Three cables from a control cabinet plug in at the back of a robot's base. This part carries their sockets and shelters the wiring behind them.

Datum: centre of the joint with the base; x across, y down, z outward.
- Joint: 300 x 160 with a 1 mm gasket; M6 threads in the base, 13 deep, at x 0 and ±139, y ±69.
- Two sockets facing outward at x ±55: window 35 x 112, M4 on 32 x 130.
- M20 socket at (0, 0); M20 air fitting at (105, 30); M6 earth screw at (105, −30).
- Three M6 ports through the side wall at x 150, each shut by a screw plug: at y −9, z 33; y −9, z 63; y −40, z 63.
- Circuit board 44 x 100 inside at x −105, its seat at z 76; M3 on 34 x 90.
- Depth at most 110.
- IP65, slight inner air pressure, solvent booth, plugs pulled by hand.
- 200 a year.

An open, five-sided shell with bosses is a simple sand casting, and A356 keeps it light enough to hold while it is being wired. It is 300 x 160 x 94, with 6 mm walls. Draft is 1° outside and 1.5° inside, so pattern and core draw cleanly.

The end wall is 9 mm thick, because the M20 fittings and the M4 socket screws all have their threads in it. Bosses run the full depth at the six fixing screws. The heads lie 26 mm deep, so an 80 mm screw passes 68 mm of casting and the gasket and enters the base by 11 mm. A notch opens each screw's recess to the edge of the box.

Four pillars, 9 mm high, hold the board off the end wall beside the sockets.

The model, in FreeCAD:

```python
"""Connector box."""

import math
import FreeCAD as App
import Part
from FreeCAD import Vector

BOX_FACE, BOX_BACK, BOX_HALF, BOX_Z, BOX_WALL = -255, -350, 150, (15, 175), 6
BOX_MID = sum(BOX_Z) / 2
GASKET_T = 1
DRAFT = 1.5
PITCH = {3: 0.5, 4: 0.7, 5: 0.8, 6: 1, 8: 1.25, 10: 1.5, 12: 1.75, 20: 1.5, 32: 1.5}
TAP_DRILL = {3: 2.5, 4: 3.3, 5: 4.2, 6: 5, 8: 6.8, 10: 8.5, 12: 10.2, 20: 18.5, 32: 30.5}
CLEARANCE = {3: 3.4, 4: 4.5, 5: 5.5, 6: 6.6, 8: 9, 10: 11, 12: 13.5}
COUNTERBORE = {3: 6.5, 4: 8, 5: 10, 6: 11, 8: 15, 10: 18, 12: 20}


def oblong(x0, x1, y0, y1, radius, z=0):
    """A wire round a rectangle with rounded corners, at height z."""
    r, k = radius, radius * (1 - math.sqrt(0.5))
    arcs = [
        [(x0, y0 + r), (x0 + k, y0 + k), (x0 + r, y0)],
        [(x1 - r, y0), (x1 - k, y0 + k), (x1, y0 + r)],
        [(x1, y1 - r), (x1 - k, y1 - k), (x1 - r, y1)],
        [(x0 + r, y1), (x0 + k, y1 - k), (x0, y1 - r)],
    ]
    arcs = [[Vector(x, y, z) for x, y in arc] for arc in arcs]
    edges = []
    for arc, following in zip(arcs, [*arcs[1:], arcs[0]]):
        edges.append(Part.Arc(*arc).toShape())
        edges.append(Part.LineSegment(arc[2], following[0]).toShape())
    return Part.Wire(edges)


def inset(outline, by):
    """The sizes of an oblong, moved inward."""
    x0, x1, y0, y1, radius = outline
    return x0 + by, x1 - by, y0 + by, y1 - by, radius - by


def tapered(outline, height, taper):
    top = inset(outline, height * math.tan(math.radians(taper)))
    return Part.makeLoft([oblong(*outline), oblong(*top, z=height)], True, True)


BOX_OUTLINE = (-BOX_HALF, BOX_HALF, BOX_Z[0] - BOX_MID, BOX_Z[1] - BOX_MID, 12)
BOX_SCREWS = [(x, y) for x in (-139, 0, 139) for y in (-69, 69)]
BOX_DEPTH = BOX_FACE - BOX_BACK - GASKET_T
SOCKETS, SWITCH_SOCKET, PURGE_INLET, EARTH_STUD, BOARD_AT = [(55, 0), (-55, 0)], (0, 0), (105, 30), (105, -30), (-105, 0)
SOCKET_WINDOW, SOCKET_PITCH = (35, 112, 7.5), (32, 130)  # the cut-out and the screws of a size 24 B bulkhead housing
SOCKET_POINTS = [(sx * SOCKET_PITCH[0] / 2, sy * SOCKET_PITCH[1] / 2) for sx in (-1, 1) for sy in (-1, 1)]
BOX_PORTS = [(-9, 33), (-9, 63), (-40, 63)]  # three plugged ports in its side
BOARD_PITCH = (34, 90)
BOARD_HOLES = [(x, y) for x in (-BOARD_PITCH[0] / 2, BOARD_PITCH[0] / 2) for y in (-BOARD_PITCH[1] / 2, BOARD_PITCH[1] / 2)]
BOARD_Z, BOX_END_WALL = BOX_DEPTH - 18, 9
BOX_NOTCH = (12, 14)  # width, depth


def socket_window(x, y):
    width, length, radius = SOCKET_WINDOW
    wire = oblong(x - width / 2, x + width / 2, y - length / 2, y + length / 2, radius, BOX_DEPTH)
    return Part.Face(wire).extrude(Vector(0, 0, -BOX_END_WALL - 1))


def screw_notch(x, y):
    """The notch round a screw, which runs out of the box's edge."""
    half = BOX_NOTCH[0] / 2
    wire = oblong(x - half - 8 * (x < 0), x + half + 8 * (x > 0), y - half - 8 * (y < 0), y + half + 8 * (y > 0), half - 0.5, BOX_DEPTH)
    return Part.Face(wire).extrude(Vector(0, 0, -BOX_NOTCH[1]))


def box_casting():
    box = tapered(BOX_OUTLINE, BOX_DEPTH, 1)
    box = box.makeFillet(2.5, [e for e in box.Edges if e.CenterOfMass.z > BOX_DEPTH - 0.01])

    room_height = BOX_DEPTH - BOX_END_WALL
    room = tapered(inset(BOX_OUTLINE, BOX_WALL), room_height, DRAFT)
    posts = [Part.makeCone(13, 15.5, BOX_DEPTH, Vector(x, y * 1.05, 0)) for x, y in BOX_SCREWS]
    posts += [Part.makeCone(4.5, 5.5, 12, Vector(BOARD_AT[0] + x, BOARD_AT[1] + y, BOARD_Z)) for x, y in BOARD_HOLES]
    room = room.cut(posts).removeSplitter()
    room = room.makeFillet(2, [e for e in room.Edges if e.CenterOfMass.z > room_height - 0.01])
    return box.cut(room)


box = box_casting()
box = box.cut([socket_window(*point) for point in SOCKETS])
box = box.cut([screw_notch(*point) for point in BOX_SCREWS])

# Counterbored screw holes
box = box.cut([Part.makeCylinder(COUNTERBORE[6] / 2, 26, Vector(x, y, BOX_DEPTH - 26)) for x, y in BOX_SCREWS])
box = box.cut([Part.makeCylinder(CLEARANCE[6] / 2, BOX_DEPTH, Vector(x, y, 0)) for x, y in BOX_SCREWS])

# Threads through the end wall
threads = [(x + u, y + v, 4) for x, y in SOCKETS for u, v in SOCKET_POINTS]
threads += [(*PURGE_INLET, 20), (*SWITCH_SOCKET, 20), (*EARTH_STUD, 6)]
box = box.cut([Part.makeCylinder(size / 2, BOX_END_WALL, Vector(x, y, BOX_DEPTH - BOX_END_WALL)) for x, y, size in threads])

# Blind threads in the board's posts, from inside the room
tools = []
for x, y in BOARD_HOLES:
    at = Vector(BOARD_AT[0] + x, BOARD_AT[1] + y, BOARD_Z)
    depth = 8 + 3 * PITCH[3]
    profile = [(0, 0), (3 / 2, 0), (3 / 2, 8), (TAP_DRILL[3] / 2, 8), (TAP_DRILL[3] / 2, depth), (0, depth + 0.18 * TAP_DRILL[3]), (0, 0)]
    face = Part.Face(Part.makePolygon([at + Vector(r, 0, z) for r, z in profile]))
    tools.append(face.revolve(at, Vector(0, 0, 1), 360))
box = box.cut(tools)

# Ports in the side
box = box.cut([Part.makeCylinder(6 / 2, BOX_WALL + 1.5, Vector(BOX_HALF - 0.5, y, z), Vector(-1, 0, 0)) for y, z in BOX_PORTS])

result = box.removeSplitter()
Part.show(result)
```
